The bookcase's shelves are 18 mm plywood, and their front edges show raw layers. This strip covers one. Each bookcase has two, so 3,000 a year.

- Measured from the front face of the bookcase's posts, the plywood ends at 45 mm.
- The strip's own front should lie between 20 and 35 mm, so that the shelf sits back from the posts.
- The posts are 774 mm apart, and the strip goes in from the front after they are fixed.
- Top and underside level with the shelf: books slide over the joint.
- The shelf carries 250 N of books; the strip gets knocks and hands.

Books and hands wear this edge, so it is solid ash and not veneer tape. It is a planed strip, 17 mm deep and 18 mm high, sawn to length. Its front then lies 28 mm behind the posts.

At 773.4 mm long it has 0.6 mm of play between the posts and goes in from the front without scraping them.

The long edges are rounded to only 1 mm. That breaks the corner for the hand and the lacquer, and leaves a flat glue face 16 mm high against the plywood. At the joint it leaves a 1 mm groove, which books slide over. The shelf carries the books without the strip's help, so glue alone is enough.

The model, in CadQuery:

```python
"""Shelf edge. y = 0 is its front face, 28 mm behind the front face of the posts; z = 0 is its underside."""

import cadquery as cq

WIDTH = 864
POST = 45
EASE = 2
INNER = WIDTH / 2 - POST  # half of the opening between the posts
PLY = 18
END_PLAY = 0.6  # of a sawn length that lies between two faces
SHELF_Y = 28

length = 2 * INNER - END_PLAY
depth = POST - SHELF_Y
height = PLY
ease = EASE / 2

result = (
    cq.Workplane("XY")
    .box(length, depth, height, centered=(True, False, False))
    .edges("|X")
    .fillet(ease)
)
```
